A round power capsule rides on the back of an underwater vehicle and must come off without disturbing the shell. This part joins the two. Positions in mm: y aft, z up, x across from the centre line.

- Capsule: 57 across, axis at z 99. Its tube runs from y 84 to 290; its domes go on, 57 across as far as y 58 and 299, and end at y 30 and 323. Two M3 screws enter its underside from below, at y 90 and 284.
- Two metal blocks on the back, centred at y 112 and 250: 20 wide, 22 long, tops at z 67. Each has two M3 threads straight across at z 64, 7 either side of its centre.
- The vehicle's back lies at z 44, 51, 54, 52, 45 and 41 at y 80, 120, 170, 220, 270 and 290.
- The vehicle may be lifted by the capsule: 54 N.
- Flooded, fresh and salt water.
- 1,500 a year.

I make this a hollow box, open below, that drops over both blocks. Its top is a trough to the capsule's radius, and its foot follows the back 0.5 mm clear of it, so only the blocks carry it. It is moulded in PC-ABS: the curved foot and trough then cost nothing extra per piece.

The rail is 24 mm wide at the top with 2 mm walls, drafted by 1°. At the height of the cross threads it is 20.4 mm wide inside, which leaves 0.2 mm each side of a block.

Three 3.4 mm holes in the flanks take the locking screws: one to starboard at the front block, two to port at the rear one. If the one front screw takes all 54 N, it bears on the wall with 54 / (3 × 2) = 9 MPa, which PC-ABS stands easily.

Under the trough, two flat seats 2.5 mm thick take the heads of the capsule's screws.

Four 3 mm vents let the box flood, one through each flank at y 95 and at y 275, centred at z 68.5, close under the trough. Without them it would keep about 50 cm³ of air above the highest point of its foot, at z 54.5, which lifts with 0.5 N near the surface and less as the vehicle dives. The trough's underside is highest along the flanks, at z 70.2, and the vents reach up to z 70, so almost no air stays. The vehicle is lowered gently, so that the air is out before the vents go under: under water, surface tension at a 3 mm hole can hold back air up to 10 mm deep until the vehicle tips. The vents are drilled with the locking holes, and only through the flanks: right across, they would cut into the trough.

The model, in build123d:

```python
"""Capsule rail."""

import math
from functools import cache
from build123d import *

M3_CLEAR = 3.4
MOUNT_Y = (112, 250)
MOUNT_Z = 52
MOUNT_PITCH = 14
CAPSULE_Z, CAPSULE_D, CAPSULE_Y0, CAPSULE_Y1 = 99, 57, 84, 290
CAPSULE_LOCK = 6
RAIL_W, RAIL_TOP, RAIL_WALL = 24, 72, 2
RAIL_LOCK_Z = 64
RAIL_VENT_D, RAIL_VENT_Y, RAIL_VENT_Z = 3, (95, 275), 68.5  # close under the trough, clear of the blocks
RAIL_FOOT = [(78, 44), (120, 51.5), (170, 54.5), (220, 52.5), (270, 45.5), (292, 41.5)]  # follows the back


def tan(degrees):
    return math.tan(math.radians(degrees))


def outline(points, plane=Plane.XY):
    """A face through points (u, v); a point (u, v, radius) is reached by an arc, clockwise if the radius is positive."""
    edges = []
    for a, b in zip(points, [*points[1:], points[0]]):
        p, q = Vector(*a[:2]), Vector(*b[:2])
        if len(b) == 3:
            half = (q - p).length / 2
            bulge = math.copysign(abs(b[2]) - math.sqrt(max(b[2] ** 2 - half**2, 0)), b[2])
            edges.append(Edge.make_three_point_arc(p, (p + q) / 2 + Vector(p.Y - q.Y, q.X - p.X).normalized() * bulge, q))
        elif (q - p).length > 1e-9:
            edges.append(Edge.make_line(p, q))
    return plane * Face(Wire(edges))


def half_section(points):
    """The half section of a round piece, from points (radius, z)."""
    return outline(points, Plane.XZ)


def pad(w, h, r, plane=Plane.XY):
    """A rectangle with round corners, about the plane's origin."""
    face = Face.make_rect(w, h)
    return plane * face.fillet_2d(r, face.vertices())


def peg(at, way, d, length, draft=0.0):
    """A round pin from a place along a direction, growing by its draft."""
    plane = Plane(origin=at, z_dir=way)
    return Solid.make_cone(d / 2, d / 2 + length * tan(draft), length, plane) if draft else Solid.make_cylinder(d / 2, length, plane)


def drilled(hole):
    """What a drill leaves: a hole {at, along, d, depth} to its full diameter's depth, with the drill's point. Threads are plain, at their major diameter."""
    r, major, deep = hole["d"] / 2, hole.get("tap", hole["d"]) / 2, hole["depth"]
    thread = [(major, -0.5), (major, hole["tap_depth"]), (r, hole["tap_depth"])] if "tap" in hole else [(r, -0.5)]
    return Plane(origin=hole["at"], z_dir=hole["along"]) * Solid.revolve(half_section([(0, -0.5), *thread, (r, deep), (0, deep + r / tan(59))]), 360, Axis.Z)


def hole(at, along, d, depth, **tapping):
    return {"at": tuple(at), "along": tuple(along), "d": d, "depth": depth, **tapping}


def seat(at, way):
    """The place of a screw or fitting whose head bears at a point and looks along a direction."""
    return Location(Plane(origin=at, z_dir=way))


def point(place, *at):
    return (place * Pos(*at)).position


def direction(place, *way):
    return point(place, *way) - place.position


def mount_seats():
    return [(0, y + s * MOUNT_PITCH / 2, MOUNT_Z) for y in MOUNT_Y for s in (-1, 1)]


def under_rail(lift=0.0):
    """All that lies below the rail's foot."""
    foot = Edge.make_spline([Vector(-60, y, z + lift) for y, z in RAIL_FOOT])
    a, b = foot @ 0, foot @ 1
    rest = Wire.make_polygon([b, b + (0, 60, 0), (-60, b.Y + 60, 0), (-60, a.Y - 60, 0), a - (0, 60, 0), a], close=False)
    return Solid.extrude(Face(Wire([foot, *rest.edges()])), (120, 0, 0))


def rail_body(wall=0.0):
    y0, y1 = RAIL_FOOT[0][0] + 1, RAIL_FOOT[-1][0] - 1
    sections = [Pos(0, (y0 + y1) / 2, z) * pad(RAIL_W + 2 * (grow - wall), y1 - y0 + 2 * (grow - wall - 0.7), 5 + grow - wall).outer_wire() for z, grow in ((RAIL_TOP + 4, 0), (RAIL_TOP - 36, 0.7))]
    return Solid.make_loft(sections, ruled=True) - peg((0, 0, CAPSULE_Z), (0, 1, 0), CAPSULE_D + 2 * wall, 400)


def rail_screws():
    return CAPSULE_Y0 + CAPSULE_LOCK, CAPSULE_Y1 - CAPSULE_LOCK


def rail_locks():
    """Where the heads bear on the rail's flanks: the two screws, then the thumb screw."""
    x = RAIL_W / 2 + 0.28
    return [seat((s * x, y, RAIL_LOCK_Z), (s, 0, 0)) for s, (_, y, _) in zip((-1, 1, 1), (mount_seats()[0], *mount_seats()[2:]))]


def rail_holes():
    return [hole(p.position, direction(p, 0, 0, -1), M3_CLEAR, RAIL_WALL + 0.8) for p in rail_locks()]


def rail_vents():
    """Let the air out. Each passes one flank only: right across, it would cut into the trough."""
    x = RAIL_W / 2 + 0.28
    return [hole((s * x, y, RAIL_VENT_Z), (-s, 0, 0), RAIL_VENT_D, RAIL_WALL + 0.5) for y in RAIL_VENT_Y for s in (-1, 1)]


@cache
def make_capsule_rail(drill=True):
    saddle = CAPSULE_Z - CAPSULE_D / 2
    with BuildPart() as room:
        add(rail_body(RAIL_WALL))
        add([peg((0, y, saddle - 2.5), (0, 0, 1), 6.5, 5) for y in rail_screws()], mode=Mode.SUBTRACT)
    with BuildPart() as rail:
        add(rail_body())
        add(room.part, mode=Mode.SUBTRACT)
        add(under_rail(), mode=Mode.SUBTRACT)
        add([peg((0, y, saddle - 4), (0, 0, 1), M3_CLEAR, 8) for y in rail_screws()], mode=Mode.SUBTRACT)
        if drill:
            add([drilled(h) for h in rail_holes() + rail_vents()], mode=Mode.SUBTRACT)
    return rail.part


result = make_capsule_rail()
```
